- Guides the inner end of a push rod in its tube, keeps the drive nut from turning (23.5 N mm) and carries an electrical contact.
- Datum: the slider's rear face, z = 0, on the rod's axis.
- Tube: anodised aluminium; bore 14.4 mm round, flats 10.4 apart, and a third flat wall at x = -4.6 with a 5 mm slot along its middle. Play wanted: 0.05 mm a side.
- Nut: brass, knurled head 7.5 mm across from z = 0 to 1.4, then a 6.53 mm shank. The rod's end sits at z = 3.
- Contact: sheet 0.12 mm thick and 4.2 wide, with two 0.9 mm holes 2.2 apart across the slot. It lies at x = -4.6 with its holes at z = 0.9.
- End stops strike both faces. Marks left from making, up to 0.5 mm high, must not rub on the tube.
- Greased, 15 mm/s; 100,000 a year.

Sliding on anodised aluminium without much play suits acetal. Moulding it directly over the nut's knurled head saves a joint and centres the nut.

The slider copies the tube's bore with 0.05 mm of play a side: 14.3 mm round, 10.3 across the flats, 3 mm long. Under torque it bears on opposite corners of the flats, about 9.5 mm apart, with 23.5 / 9.5 = 2.5 N.

On the slotted side a raised pad, 4.2 mm wide, brings the contact's seat to x = -4.6. Two 0.9 mm pegs pass through the contact and are heat-staked to 1.5 mm heads, 0.3 high, so no screws are needed.

The gate needs a place that never rubs. Opposite the contact the round side is cut flat, 0.6 mm back from the running surface, so a 0.5 mm gate mark stays clear of the tube. The front edge has a 0.2 mm chamfer.

CAD program (FreeCAD, mm):

```python
"""Slider. Fills the tube's bore, and so guides the rod and keeps the nut from turning; two pegs are staked over the contact."""

import math

import FreeCAD as App
import Part
from FreeCAD import Vector

FIT = 0.05
PLAY = 0.1
TUBE_W = 16
TUBE_H = 12
TUBE_WALL = 0.8
LEAD_IN = 0.2
GATE_ROOM = 0.6
ROD_SEAT = 6.5
ROD_PRESS = 0.03
NUT_HEAD = 1.4
NUT_HEAD_D = 7.5
SLIDER_L, SLIDER_FACE, PEG_D, PEG_HEAD, PEG_H, PEG_AT, PEG_PITCH = 3, 4.6, 0.9, 1.5, 0.3, 0.9, 2.2
WIPER_T = 0.12
WIPER_W = 4.2
BOARD_FACE = 5.5
GROOVE_LIP = 0.7


def flatted(d, across):
    """A circle with two flats."""
    r, y = d / 2, across / 2
    x = math.sqrt(r**2 - y**2)
    edges = [
        Part.Arc(Vector(x, -y, 0), Vector(r, 0, 0), Vector(x, y, 0)).toShape(),
        Part.LineSegment(Vector(x, y, 0), Vector(-x, y, 0)).toShape(),
        Part.Arc(Vector(-x, y, 0), Vector(-r, 0, 0), Vector(-x, -y, 0)).toShape(),
        Part.LineSegment(Vector(-x, -y, 0), Vector(x, -y, 0)).toShape(),
    ]
    return Part.Face(Part.Wire(edges))


def tube_room(play):
    """The tube's inside without the slot, less play a side."""
    room = flatted(TUBE_W - 2 * TUBE_WALL - 2 * play, TUBE_H - 2 * TUBE_WALL - 2 * play)
    groove_side = 2 * PLAY + GROOVE_LIP - BOARD_FACE + play
    return room.common(Part.makePlane(TUBE_W, TUBE_H, Vector(groove_side, -TUBE_H / 2, 0))).Faces[0]


staked = True

slider = tube_room(FIT).extrude(Vector(0, 0, SLIDER_L))
gate = TUBE_W / 2 - TUBE_WALL - FIT - GATE_ROOM
slider = slider.cut(Part.makeBox(TUBE_W, TUBE_H, SLIDER_L, Vector(gate, -TUBE_H / 2, 0)))  # flat for the gate
slider = slider.makeChamfer(LEAD_IN, [e for e in slider.Edges if abs(e.CenterOfMass.z - SLIDER_L) < 1e-4])
face = Part.makeBox(SLIDER_FACE, WIPER_W, SLIDER_L - LEAD_IN, Vector(-SLIDER_FACE, -WIPER_W / 2, 0))
slider = slider.fuse(face).removeSplitter()
slider = slider.cut(Part.makeCylinder((ROD_SEAT + ROD_PRESS) / 2, SLIDER_L))
slider = slider.cut(Part.makeCylinder(NUT_HEAD_D / 2, NUT_HEAD))

head_d = PEG_HEAD if staked else PEG_D
head_h = PEG_H * (PEG_HEAD / head_d) ** 2
out = Vector(-1, 0, 0)
pegs = []
for y in (-PEG_PITCH / 2, PEG_PITCH / 2):
    pegs.append(Part.makeCylinder(PEG_D / 2, WIPER_T, Vector(-SLIDER_FACE, y, PEG_AT), out))
    pegs.append(Part.makeCylinder(head_d / 2, head_h, Vector(-SLIDER_FACE - WIPER_T, y, PEG_AT), out))

result = slider.multiFuse(pegs).removeSplitter()
Part.show(result)
```
